Warm air from a 120 mm fan leaves a panel-mounted 700 W heater upward through this upper half of its housing. Take the nose's middle at the seam as datum (x right, y back, z up). The lower half, 127 x 169 mm, has a lip 1.1 mm thick and 2 mm high, set in 1.3 mm, 3.5 mm screws at (±53, 10), and 10 mm wide hooks at x ±38 that catch at z 15. Its forks for two leads, at (-24, 11) and (49, 28), are open at the top, z 2, and must be shut from above. M6 panel screws sit at x ±73, z 13.5 on y 169. Air rises about (0, 105) from fins that end at z 14 and must stay out of a finger's reach. They hang in 9 mm rubber caps at x ±52.5, y 52.5 and 157.5, z 0. A terminal 20 mm wide at x 5 has its top at z 10 and its back at y 24.2; wires push it back, and fingers press its two 7.6 mm tabs, pivoted at y 15.8. If the fan stops, the outlet briefly reaches some 160 °C. V-0 is required.

A 160 °C peak at the outlet rules out most cheap plastics. V-0 glass-filled PA6 melts at 220 °C and moulds the whole shell in one shot.

The outlet has 21 columns of 4 mm slots in two rows. The bars between are only 1.5 mm wide, so cross ribs tie them every 15 mm, sunk 1 mm below the face.

The nose is cut down to a ledge 56 mm wide with a ramp behind it, which gives fingers room at the tabs. Inside, one rib holds the terminal down, another backs it against the push of a wire, and a third ends just above the tabs' bearings and keeps their axles in.

A rebate takes the lower half's lip, and windows in the rear wall catch its hooks, so only two screws are needed, sunk in wells in the nose. Half-round cradles close over the rubber caps. The ears are 5.5 mm thick, with coring kept clear of the screw holes.

The part in CadQuery (millimetres):

```python
"""Upper shell. Here z = 0 is the housing's underside, 22 mm below the seam."""

import cadquery as cq
from math import atan2, cos, radians, sin, tan

LENGTH, WIDTH, HEIGHT, SEAM = 169, 127, 45, 22
DRAFT, EDGE_R = 1, 0.8
WALL, RIB, RIB_DRAFT = 2.4, 1.6, 0.5
LIP, LIP_H, PLAY = 1.1, 2, 0.2  # the lip that locates the shells
EAR_SPAN, EAR_T, EAR_H, EAR_R, EAR_ROOT_R = 163, 5.5, 22, 10, 2.5
PANEL_X, PANEL_Z, PANEL_HOLE = 146, 27, 6.6  # four M6 panel screws, ISO 273 medium
EAR_POCKET, EAR_RIM = 2.5, 2  # coring in the back of the ears
HOOK_X = 38
HOOK_W = 10
HOOK_H = 15
BARB_H = 3
NOSE_R, CREST, RIPPLE, RIPPLE_DEEP, RIPPLES = 14, 44.7, 7.2, 0.7, 4
CEILING = CREST - WALL
RECESS_W, RECESS_R, LEDGE, LEDGE_Y, RAMP_Y = 56, 1, 32, 8, 28.5
WINDOW_Y, NOTCH_W, NOTCH_Y = 9.5, 8, 14
RAMP_T = 2
SCREW_X, SCREW_Y, WELL = 53, 10, 7.6
SCREW_HOLE = 3.8
AIR_Y = 105
SLOTS, SLOT_PITCH, SLOT_W = 21, 5.5, 4
SLOT_FROM, SLOT_TO, SLOT_PATCH, SLOT_SHORT, SLOT_CORNER = 0.8, 59.5, 7.5, 47, 57.5
CROSS_PITCH, CROSS_W, CROSS_SUNK, CROSS_H = 15, 1.3, 1, 3.5
BLIND_FROM = 38  # the two rear left slots end in a floor
SQUARE, SQUARE_X, SQUARE_Y, SQUARE_DEEP = 8, 54, 55.5, 0.6
DIMPLE, DIMPLE_DEEP, PIP = 8, 0.7, 3.5
FAN_PITCH = 105
FORK_N_X = -24
FORK_N_Y = 11
FORK_L_X = 49
FORK_L_Y = 28
FORK_TOP, PRONG = SEAM + LIP_H, 3.5
FORKS = [(FORK_N_X, FORK_N_Y, 0, FORK_N_Y), (FORK_L_X, FORK_L_Y, 90, WIDTH / 2 - FORK_L_X)]
AXIS_Z = SEAM
CRADLE_W, CRADLE_D = 12.5, 8.4  # cradles and side walls squeeze the rubber caps, which take up the heater's growth
POLE = 10
POLES = [0, POLE]
TERMINAL_X = POLE / 2
TERMINAL_W = 2 * POLE
TERMINAL_BACK = 24.2
STOP_L = 8
STOP_LAP = 3
TAB_NECK = 5.6
AXLE = cq.Vector(0, 15.8, LEDGE)
BEARING_L = 4
BEARING_TOP = 32.9
NECK_ROOF = 34.95
SIDES = (-1, 1)
CORNERS = [(sx, sy) for sy in SIDES for sx in SIDES]
SCREWS = [(s * SCREW_X, SCREW_Y) for s in SIDES]


def block(x, y, wide, long, root, tip, draft=RIB_DRAFT):
    """A rib or pocket that narrows from the height root to the height tip."""
    plane = cq.Plane((x, y, root), (1, 0, 0), (0, 0, tip - root))
    return cq.Workplane(plane).rect(wide, long).extrude(abs(tip - root), taper=draft)


def post(x, y, d, root, tip, draft=RIB_DRAFT):
    """A boss or cored hole that narrows from the height root to the height tip."""
    height = abs(tip - root)
    cone = cq.Solid.makeCone(
        d / 2, d / 2 - height * tan(radians(draft)), height, cq.Vector(x, y, root), cq.Vector(0, 0, tip - root)
    )
    return cq.Workplane(obj=cone)


def flange(root, tip):
    """The pair of ears of one shell, flat on the panel side."""
    a, b, t = EAR_SPAN / 2, WIDTH / 2, EAR_T
    plan = (
        cq.Sketch()
        .polygon([
            (a, -t), (a, t), (b, t), (b, 2 * t), (-b, 2 * t), (-b, t), (-a, t),
            (-a, -t), (-b, -t), (-b, -2 * t), (b, -2 * t), (b, -t), (a, -t),
        ])
        .vertices(cq.selectors.BoxSelector((-b - 1, -t - 1, -1), (b + 1, t + 1, 1)))
        .fillet(EAR_ROOT_R)
    )
    behind = cq.Workplane(origin=(0, LENGTH, root)).box(2 * EAR_SPAN, LENGTH, 4 * HEIGHT, centered=(True, False, True))
    return (
        cq.Workplane(origin=(0, LENGTH, root))
        .placeSketch(plan)
        .extrude(tip - root, taper=DRAFT)
        .faces(">Z")
        .edges("<X or >X")
        .fillet(EAR_R)
        .cut(behind)
    )


def ear_cores(way):
    """Panel holes and coring of the upper (1) or lower (-1) ears."""
    back = cq.Plane((0, LENGTH, SEAM), (1, 0, 0), (0, -1, 0))
    hole_x, hole_y = PANEL_X / 2, PANEL_Z / 2
    rim_r = PANEL_HOLE / 2 + WALL
    x0, x1, x2 = WIDTH / 2, hole_x - rim_r, EAR_SPAN / 2 - EAR_RIM
    y0, y1, y2 = way * EAR_RIM, way * (hole_y - rim_r), way * (EAR_H - EAR_RIM)
    pocket = (
        cq.Sketch()
        .polygon([(x0, y0), (x2, y0), (x2, y1), (x1, y1), (x1, y2), (x0, y2), (x0, y0)])
        .vertices(cq.selectors.NearestToPointSelector((x1, y1, 0)))
        .fillet(rim_r)
        .reset()
        .vertices("<X or >X or <Y or >Y")
        .fillet(1)
    )
    hole = cq.Workplane(back).center(hole_x, way * hole_y).circle(PANEL_HOLE / 2).extrude(EAR_T)
    return (
        cq.Workplane(back)
        .placeSketch(pocket)
        .extrude(EAR_POCKET, taper=DRAFT)
        .union(hole)
        .mirror("YZ", (0, 0, 0), union=True)
    )


def cradles(root):
    """Four braced ribs, from the shell's ceiling nearly to the heater's middle, that hold the rubber caps"""
    way, reach = 1 if root > SEAM else -1, (WIDTH - WALL - FAN_PITCH) / 2
    x, y = FAN_PITCH / 2, AIR_Y + FAN_PITCH / 2
    spacer = cq.Workplane("YZ", origin=(x, y, AXIS_Z)).circle(CRADLE_D / 2).extrude(RIB, both=True)
    return (
        block(x, y, RIB, CRADLE_W, root, AXIS_Z + way * PLAY)
        .union(block(x + reach / 2, y, reach, RIB, root, AXIS_Z + way * CRADLE_W / 2))
        .cut(spacer)
        .mirror("YZ", (0, AIR_Y, 0), union=True)
        .mirror("XZ", (0, AIR_Y, 0), union=True)
    )


def lead_rib(reach, root, tip):
    """A rib across the way of a lead that lies reach inside a shell's outer face"""
    inside = reach - WALL + LIP / 2
    return block(0, (PRONG - inside) / 2, RIB, PRONG + inside, root, tip)


def terminal_stop(x, front, root, tip):
    """A rib with a lead-in that backs the terminal when a wire is pushed in"""
    return block(x, front + STOP_L / 2, RIB, STOP_L, root, tip).faces("<Z").edges("<Y").chamfer(EDGE_R)


def recess(grow):
    """The ledge and ramp in the nose, grown by a wall."""
    slope = atan2(CREST - LEDGE, RAMP_Y - LEDGE_Y)
    foot, low, high = LEDGE_Y + grow * tan(slope / 2), LEDGE - grow, HEIGHT + 5
    return (
        cq.Workplane("YZ")
        .polyline([(-1, low), (foot, low), (foot + (high - low) / tan(slope), high), (-1, high)])
        .close()
        .extrude(RECESS_W, both=True)
        .intersect(block(0, 0, RECESS_W + 1 + 2 * grow, LENGTH, high, SEAM, 2 * DRAFT))
        .edges()
        .filter(lambda e: abs(e.Center().x) > 1 and e.Center().y > 0 and e.Center().z < HEIGHT)
        .fillet(RECESS_R + grow)
    )


def upper_room(wall):
    """The hollow of the upper shell."""
    return (
        block(0, LENGTH / 2, WIDTH - 2 * wall, LENGTH - 2 * wall, SEAM, CREST - wall, DRAFT)
        .faces(">Z")
        .edges("<Y")
        .fillet(NOSE_R - wall)
        .edges()
        .filter(lambda e: e.Center().z > SEAM + 1)
        .fillet(EDGE_R)
        .cut(recess(wall - WALL + RAMP_T))
    )


def terminal_window():
    """The opening for the terminal's face and its two tabs."""
    part = block(TERMINAL_X, 0, TERMINAL_W + 3 * PLAY, 2 * WINDOW_Y, SEAM, CEILING)
    for x in POLES:
        part = part.union(block(x, 0, NOTCH_W + PLAY, 2 * NOTCH_Y + PLAY, SEAM, CEILING))
    return part


def grille():
    """Two rows of slots, shorter at the corners and round the centre patch."""
    plan = cq.Workplane(cq.Plane((0, AIR_Y, HEIGHT), (-1, 0, 0), (0, 0, -1)))
    for column in range(-(SLOTS // 2), SLOTS // 2 + 1):
        for row in SIDES:
            from_edge = SLOTS // 2 - abs(column)
            start = SLOT_PATCH if abs(column) < 2 else SLOT_FROM
            end = SLOT_SHORT if from_edge < 2 else SLOT_CORNER if (from_edge, row) == (2, 1) else SLOT_TO
            middle = (column * SLOT_PITCH, row * (start + end) / 2)
            plan = plan.pushPoints([middle]).slot2D(end - start, SLOT_W, 90)
    return plan.extrude(HEIGHT - CEILING, taper=DRAFT)


def hook_windows():
    """The openings in the rear wall that the barbs catch in."""
    return (
        cq.Workplane("XZ", origin=(0, LENGTH, 0))
        .pushPoints([(s * HOOK_X, SEAM + HOOK_H + (BARB_H + PLAY) / 2) for s in SIDES])
        .rect(HOOK_W + 3 * PLAY, BARB_H + 2 * PLAY)
        .extrude(WALL - LIP, taper=DRAFT)
    )


def upper_form():
    """The outside of the upper shell, before it is hollowed."""
    lean = tan(radians(DRAFT))
    rise = CREST - SEAM - NOSE_R * (1 - sin(radians(DRAFT)))
    crest = rise * lean + NOSE_R * cos(radians(DRAFT))
    side = (
        cq.Workplane("YZ")
        .moveTo(0, SEAM)
        .lineTo(rise * lean, SEAM + rise)
        .tangentArcPoint((crest, CREST), relative=False)
    )
    for k in range(2 * RIPPLES - 1):
        side = side.tangentArcPoint((crest + (2 * k + 1) * RIPPLE / 4, CREST - RIPPLE_DEEP / 2), relative=False)
    foot, step = crest + (RIPPLES - 0.5) * RIPPLE, HEIGHT - CREST + RIPPLE_DEEP
    return (
        side.tangentArcPoint((foot, CREST - RIPPLE_DEEP), relative=False)
        # step up to the grille
        .tangentArcPoint((foot + step * sin(radians(60)), HEIGHT - step / 2), relative=False)
        .tangentArcPoint((foot + 2 * step * sin(radians(60)), HEIGHT), relative=False)
        .lineTo(LENGTH, HEIGHT)
        .lineTo(LENGTH, SEAM)
        .close()
        .extrude(WIDTH, both=True)
        .intersect(block(0, LENGTH / 2, WIDTH, 2 * LENGTH, SEAM, HEIGHT + 1, DRAFT))
        .edges()
        .filter(lambda e: abs(e.Center().x) > SCREW_X and e.Center().z > SEAM + 1 and e.Center().y < LENGTH - 1)
        .fillet(EDGE_R)
        .union(flange(SEAM, SEAM + EAR_H))
        .cut(recess(0))
    )


rebate, cross_top = WALL - LIP - PLAY, HEIGHT - CROSS_SUNK
room = upper_room(WALL / 2)  # ribs end inside the walls

shell = upper_form().cut(upper_room(WALL))

# takes the lower shell's lip
lip_plan = cq.Sketch().rect(WIDTH - 2 * rebate, LENGTH - 2 * rebate).vertices().fillet(EDGE_R + LIP)
shell = shell.cut(
    cq.Workplane(origin=(0, LENGTH / 2, SEAM)).placeSketch(lip_plan).extrude(LIP_H + 2 * PLAY, taper=RIB_DRAFT)
)
for s in SIDES:
    shell = shell.cut(
        block(s * HOOK_X, LENGTH - rebate - WALL, HOOK_W + 1, 2 * WALL, SEAM, SEAM + HOOK_H + BARB_H + 1)
    )
shell = shell.cut(hook_windows()).cut(ear_cores(1)).cut(terminal_window())

shell = shell.cut(block(TERMINAL_X, 0, TERMINAL_W + 3 * PLAY, 2 * TERMINAL_BACK, SEAM, LEDGE + PLAY))
# keeps the tabs' axles in
shell = shell.union(block(TERMINAL_X, AXLE.y, TERMINAL_W, RIB, BEARING_TOP + WALL, BEARING_TOP + PLAY / 2))
for x in POLES:
    shell = shell.cut(block(x, AXLE.y, TAB_NECK + 4 * PLAY, 2 * BEARING_L, LEDGE, NECK_ROOF))
# holds the terminal down
shell = shell.union(block(TERMINAL_X, TERMINAL_BACK - RIB, TERMINAL_W, RIB, CEILING, LEDGE).intersect(room))
shell = shell.union(terminal_stop(TERMINAL_X, TERMINAL_BACK, CEILING, LEDGE - STOP_LAP).intersect(room))
# ties the two ribs
shell = shell.union(block(TERMINAL_X, TERMINAL_BACK, RIB, 2 * RIB, CEILING, LEDGE).intersect(room))
for x, y, angle, reach in FORKS:  # these shut the forks
    rib = lead_rib(reach, CEILING, FORK_TOP + 2 * PLAY).rotate((0, 0, 0), (0, 0, 1), angle).translate((x, y, 0))
    shell = shell.union(rib.intersect(room))

for x, y in SCREWS:
    shell = (
        shell.union(post(x, y, WELL + 2 * RIB, HEIGHT, SEAM).intersect(room))
        .cut(post(x, y, WELL, HEIGHT, SEAM + WALL))
        .cut(cq.Workplane(origin=(x, y, SEAM)).circle(SCREW_HOLE / 2).extrude(WALL))
    )

square = cq.Sketch().rect(SQUARE, SQUARE).vertices().fillet(EDGE_R)
for sx, sy in CORNERS:  # the rear left square is the deepest
    plane = cq.Plane((sx * SQUARE_X, AIR_Y + sy * SQUARE_Y, HEIGHT), (1, 0, 0), (0, 0, -1))
    deep = SQUARE_DEEP * (2 if (sx, sy) == (-1, 1) else 1)
    shell = shell.cut(cq.Workplane(plane).placeSketch(square).extrude(deep, taper=DRAFT))

shell = (
    shell.cut(post(0, AIR_Y, DIMPLE, HEIGHT, HEIGHT - DIMPLE_DEEP, 45))
    .union(post(0, AIR_Y, PIP, HEIGHT - DIMPLE_DEEP, HEIGHT))
    .union(cradles(CEILING))
    .cut(grille())
)
for k, columns in ((1, SLOTS), (2, SLOTS), (3, SLOTS - 4)):
    for s in SIDES:
        for tip in (cross_top, cross_top - CROSS_H):
            shell = shell.union(
                block(0, AIR_Y + s * k * CROSS_PITCH, columns * SLOT_PITCH, CROSS_W, CEILING, tip, DRAFT)
            )
shell = shell.union(
    cq.Workplane(origin=(-SLOTS * SLOT_PITCH / 2, AIR_Y + BLIND_FROM, CEILING))
    .box(2 * SLOT_PITCH, SLOT_SHORT - BLIND_FROM + 1, cross_top - CEILING, centered=False)
)

result = shell
```
